All of a robot's cabling enters through this panel, 120 a year. It closes a frame 112 mm wide, from height 4 to 178 above the bench, held by M4 screws at ±51 from the middle, heights 20 and 162. Two heavy-duty connectors sit on the middle line at heights 50 and 107. Each needs a 65 × 35 mm cut-out and four M4 screws on 83 × 32 mm, through a 4 mm flange. A battery board, 68 × 36 mm, hangs inside on 7 mm spacers, centred 10 mm aside at height 153, with M3 screws on 59 × 27 mm. An M6 earth point is needed too. Students latch and pull the plugs daily.

Daily pulling on two latched plugs calls for a panel that doesn't flex and threads that last. Laser-cut S235, 4 mm thick, gives both: an M4 × 8 screw through the connector's flange gets its full 4 mm of steel thread. No loose nuts are left inside for a student to drop.

The outline matches the frame, with 4 mm corners. The frame's screws pass through 4.5 mm holes. The eight connector holes, the four for the board and the earth point are tapped in the plate itself.

The earth screw goes 38 mm to the board's free side at height 156, 14 mm from the board's edge, which leaves room for a ring terminal. The panel is painted black, with the earth point's seat masked so that it makes contact.

The part in FreeCAD (millimetres):

```python
"""Connector panel."""

import FreeCAD as App
import Part
from FreeCAD import Vector

CLEAR = {3: 3.4, 4: 4.5, 5: 5.5, 6: 6.6, 8: 9.0}
BOX_HALF = 56
BOX_LOW = 4
BOX_TOP = 178
PANEL = 4
BOX_SCREWS = [(y, z) for y in (-51, 51) for z in (20, 162)]  # across, up
SOCKETS_Z, SOCKET_CUT, SOCKET_HOLES = (50, 107), (65, 35), (83, 32)  # heavy-duty connectors of size 10 B: their standard cut-out and holes
EARTH = (-38, 156)
BOARD_AT = (10, 153)
BOARD_HOLES = (29.5, 13.5)


def corners(x, y, centre=(0, 0)):
    return [(centre[0] + i * x, centre[1] + j * y) for i, j in ((1, 1), (-1, 1), (-1, -1), (1, -1))]


def rounded(points, radius):
    """A polygon with its corners rounded, as thick as the panel."""
    outline = Part.makePolygon([Vector(x, y, 0) for x, y in points + points[:1]])
    plate = Part.Face(outline).extrude(Vector(0, 0, PANEL))
    upright = [e for e in plate.Edges if abs(e.CenterOfMass.z - PANEL / 2) < 1e-6]
    return plate.makeFillet(radius, upright)


BOX_FACE = rounded(corners(BOX_HALF, (BOX_TOP - BOX_LOW) / 2, (0, (BOX_TOP + BOX_LOW) / 2)), 4)
SOCKET_SCREWS = [spot for z in SOCKETS_Z for spot in corners(SOCKET_HOLES[0] / 2, SOCKET_HOLES[1] / 2, (0, z))]
SOCKET_WINDOWS = [rounded(corners(SOCKET_CUT[0] / 2, SOCKET_CUT[1] / 2, (0, z)), 2) for z in SOCKETS_Z]
BOARD_SCREWS = corners(*BOARD_HOLES, BOARD_AT)
holes = [(BOX_SCREWS, CLEAR[4]), (SOCKET_SCREWS, 4), (BOARD_SCREWS, 3), ([EARTH], 6)]

drills = [Part.makeCylinder(d / 2, PANEL, Vector(x, y, 0)) for spots, d in holes for x, y in spots]

result = BOX_FACE.cut(SOCKET_WINDOWS + drills)
Part.show(result)
```
